- Supports the patient end of a 0.27 kg breathing bag and carries the stop button of the machine.
- Datum: inner face of the cross plate, x = 0, toward the end plate; y = 0 in the middle of the width.
- Rests on the 4 mm thick cross plate, which has two tabs, 30 mm wide and 4 mm high, at y ±37.
- End plate: inner face at x 85.5, with two slots 30.3 x 4.65 mm at y ±37.
- Side walls: inner faces at y ±68.5, 4 mm thick. The far one has a window 28.3 mm wide at x 65.5, whose sill is level with the shelf's underside.
- The button needs a 16 mm panel hole at x 65.5, 87 mm to the far side. Its nut is 19 mm across flats, and its head 24 mm. Pushes of 40 N may land on the head's rim.
- Circuit boards lie underneath, and condensate may drip from above.
- 100 are needed each year.

A flat plate does both jobs, so it is laser-cut from 4 mm acrylic. Two notches slide over the cross plate's tabs and two tabs enter the end plate, which locates it without screws.

The button sits on a ledge that is one with the shelf, 28 mm wide, with a round end 101 mm from the middle. It passes through the far wall's window and rests on the sill, so a push goes straight down that wall into the table.

A 40 N push on the head's outer rim acts 26.5 mm outside the wall: 40 x 26.5 / (28 x 4² / 6) = 14 MPa. Acrylic stands that for an occasional push. The 16.3 mm button hole begins 6 mm outside the wall, where the button's nut and flange stiffen the plate.

There is no opening over the boards. The shelf is their roof against drips.

The model, in CadQuery:

```python
"""Front shelf. Its ledge reaches through the far side plate, so that a press on the stop button goes straight down that plate into the table.

The part is drawn from the cross plate's inner face, x = 0, with the far side toward -y. CROSS_X, END_X and BUTTON_X are counted
from the machine's middle, which lies at x = -5.5; BUTTON_X is negative toward the end plate.
"""

import cadquery as cq

SHEET = 4  # set to the sheet as measured: all slots follow
PLAY = 0.15  # on each side of a tab in its slot
LENGTH = 190
WIDTH = 145
END_X = LENGTH / 2 - SHEET  # inner face of an end plate
SIDE_Y = WIDTH / 2 - SHEET  # inner face of a side plate
CROSS_X = 5.5  # inner face of a cross plate
PLATE_Y = SIDE_Y - PLAY  # half width of all that stands between the side plates
TAB_Y, TAB_W = 37, 30
BUTTON_X = -71
BUTTON_Y = 87
BUTTON_D = 16
LEDGE_W = 28  # the front shelf's ledge for the button, which lies in a window of the far side plate


def shelf_blank():
    """x runs from the cross plate's inner face to the end plate."""
    depth = END_X - CROSS_X
    return (
        cq.Workplane("XY")
        .moveTo(depth / 2, 0)
        .rect(depth, 2 * PLATE_Y)
        .extrude(SHEET)
        .pushPoints([(depth, TAB_Y), (depth, -TAB_Y)])
        .rect(2 * SHEET, TAB_W)
        .extrude(SHEET)
        .pushPoints([(0, TAB_Y), (0, -TAB_Y)])
        .rect(2 * (SHEET + PLAY), TAB_W + 2 * PLAY)
        .cutThruAll()
    )


x, half = -BUTTON_X - CROSS_X, LEDGE_W / 2
result = (
    shelf_blank()
    .moveTo(x, -BUTTON_Y / 2)
    .rect(LEDGE_W, BUTTON_Y)
    .extrude(SHEET)
    .moveTo(x, -BUTTON_Y)
    .circle(half)
    .extrude(SHEET)
    .moveTo(x, -BUTTON_Y)
    .circle(BUTTON_D / 2 + PLAY)
    .cutThruAll()
)
```
